One shaft carries the motor's rotor and drives a piston at each end of a small vacuum pump. Positions are from its middle, the same on both sides.
- Rotor stack: 16.5 mm bore, 70 mm long, centred, shrunk on.
- Main bearings 6201: 12 mm bore, 10 mm wide, inner faces at ±52 mm. The inner ring is 18.4 mm across.
- Eccentrics: 10 mm bore, from ±68.5 to ±95.5 mm. Each is held by an M6 set screw at ±89.5 mm, and the two must stand 180° apart.
- Fans: pushed on by hand, from ±95.5 to ±113.5 mm. Their D-shaped bore has its flat 4 mm from the axis.
- Each piston rod pulls with up to 190 N at ±73.5 mm. Torque reaches 1.6 N m at about 1,400 rpm.
- Output is 20,000 pumps a year.

Everything on this shaft slides on from the ends, so its diameter only steps down from the middle: 16.54, 16, 12.01 and 9.98 mm. It is turned from C45, and the seats are ground because the fits are hundredths of a millimetre.

The rotor seat is 0.04 mm larger than the stack's bore. The 16 mm parts beside it pass through the bore freely, and their ends are the shoulders for the bearings. The 12 mm seats end at ±68.5 mm, where the eccentrics stop.

The rod pulls 16.5 mm from the middle of the bearing: 190 × 16.5 = 3.1 N m. In the 12 mm seat that makes 18 MPa, which is low for C45.

Each end has one flat, 30 mm long and 4 mm from the axis. It takes both the set screw and the fan's D bore. The two flats face opposite ways, which sets the eccentrics 180° apart without a jig. Small chamfers lead the fitted parts on.

The model, in OpenSCAD:

```openscad
// Shaft. The flats face opposite ways, so the throws stand 180 degrees apart.

$fn = 96;

CYLINDER_X = 73.5;
STACK_L = 70;
MAIN_BEARING = [12, 18.4, 32, 10];
BEARING_X = -21.5;
ROTOR_BORE = 16.5;
SHAFT_D = 16;
END_D = 10;
FLAT_Y = 4;
FLAT_X = 10;
SHAFT_END = 40;
ROTOR_FIT = 0.04;
BEARING_FIT = 0.01;
SLIP_FIT = 0.02;
PRESS_LEAD = 0.25;
JOURNAL_X = -5;

// [diameter, half length]
SHAFT_STEPS = [
    [ROTOR_BORE + ROTOR_FIT, STACK_L / 2],
    [SHAFT_D, CYLINDER_X + BEARING_X],
    [MAIN_BEARING[0] + BEARING_FIT, CYLINDER_X + JOURNAL_X],
    [END_D - SLIP_FIT, CYLINDER_X + SHAFT_END]
];

// Cylinder centred on the origin, with both ends chamfered by lead
module shaft_step(d, half, lead) {
    hull() {
        cylinder(d = d, h = 2 * (half - lead), center = true);
        cylinder(d = d - 2 * lead, h = 2 * half, center = true);
    }
}

module flat_cut() {
    translate([-END_D / 2, FLAT_Y, CYLINDER_X + FLAT_X])
        cube([END_D, END_D, SHAFT_END]);
}

module shaft() {
    difference() {
        union() {
            for (s = SHAFT_STEPS)
                shaft_step(s[0], s[1], s[0] == SHAFT_D ? 0 : PRESS_LEAD);
        }
        for (a = [0, 180])
            rotate([a, 0, 0]) flat_cut();
    }
}

shaft();
```
